Each of three drawers in a laboratory instrument, at 98 mm pitch, is built and tried on the bench on its own base, which then rests on a thin drip tray over three cross bars; 3,600 bases are needed a year. From the drawer's centreline and the front bar's middle, the bars lie at 0, 111 and 196 mm with M4 screws from below 32 mm to each side; a 200 mm rail has eight M3 screws at 25 mm pitch from -6.5 mm, reaching 4.5 mm below its foot, M3 rubber buffers sit 10.5 mm left at -15.7 and 177.7 mm, switch screws 27.5 mm right at -4.2 and 166.2 mm, and the motor bracket's M4 screws 26 mm to each side at 219 mm. A hand on the open drawer puts 100 N 217 mm ahead of the rail carriage's centre, and no screw from above may touch the tray.

Rail, buffers, switches and motor bracket must keep their places to each other, so they all sit on one flat plate. The motor's push then closes within the plate, and the drawer can run before it goes into the instrument.

The plate is 5052 aluminium, 94 × 264 mm, cut flat and then drilled and tapped. Its width leaves 4 mm to the next module. It is 5 mm thick, so the rail screws get 4.5 mm of thread and still end 0.5 mm above the drip tray. In 4 mm sheet they would touch it.

The hand's load is 100 × 0.217 = 21.7 N·m on the rail. If a single screw holds it against its neighbour 25 mm away, it is pulled with 21.7 / 0.025 = 870 N. Over 4.5 mm of M3 thread that is 870 / (π × 3 × 4.5) = 21 MPa, well within this alloy. All twenty holes are tapped through, twelve M3 and eight M4, so no nuts are needed under the plate, where the tray leaves no room.

The model, in FreeCAD:

```python
"""Module base. x = 0 is the drawer's centreline, y = 29 the front bar's middle with y running to the rear, and z = 92 the plate's top."""

import FreeCAD as App
import Part
from FreeCAD import Vector

SIDES = (-1, 1)
LANE = 98
CROSS_Y = (29, 140, 225)
BASE_T = 5
DECK = 92
STROKE = 140
CARRIAGE_Y = 180
BRACKET_Y = 264
RAIL_L = 200
RAIL_PITCH = 25
SLIDER_L = 45.4
BUFFER_D = 8
SLIDER_STEEL = 32.4  # the carriage's steel block between its plastic end caps, which the switches sense
TRIP = 1  # the drawer's switches make this far from the end of its travel

# the drawer's ball rail runs along y, centred on rail_y
rail_y = CARRIAGE_Y - STROKE / 2
count = (RAIL_L - 10) // RAIL_PITCH + 1
rail_screws = [(0, rail_y + (k - (count - 1) / 2) * RAIL_PITCH) for k in range(count)]
buffers = [(-10.5, rail_y + s * (STROKE + SLIDER_L + BUFFER_D) / 2) for s in SIDES]
switch_screws = [(24.5 + 3, rail_y + s * ((STROKE + SLIDER_STEEL) / 2 - TRIP)) for s in SIDES]

BASE_SCREWS = [(s * 32, y) for s in SIDES for y in CROSS_Y]
BRACKET_SCREWS = [(s * 26, BRACKET_Y - 16) for s in SIDES]


def drill(points, d):
    """Cylinders of diameter d that go right through the base."""
    return [Part.makeCylinder(d / 2, BASE_T + 2, Vector(x, y, DECK - BASE_T - 1)) for x, y in points]


base = Part.makeBox(LANE - 4, BRACKET_Y, BASE_T, Vector(-(LANE - 4) / 2, 4, DECK - BASE_T))
corners = [e for e in base.Edges if abs(e.CenterOfMass.z - (DECK - BASE_T / 2)) < 1e-6]
base = base.makeFillet(3, corners)
base = base.cut(drill(rail_screws + buffers + switch_screws, 3) + drill(BASE_SCREWS + BRACKET_SCREWS, 4))

result = base
Part.show(result)
```
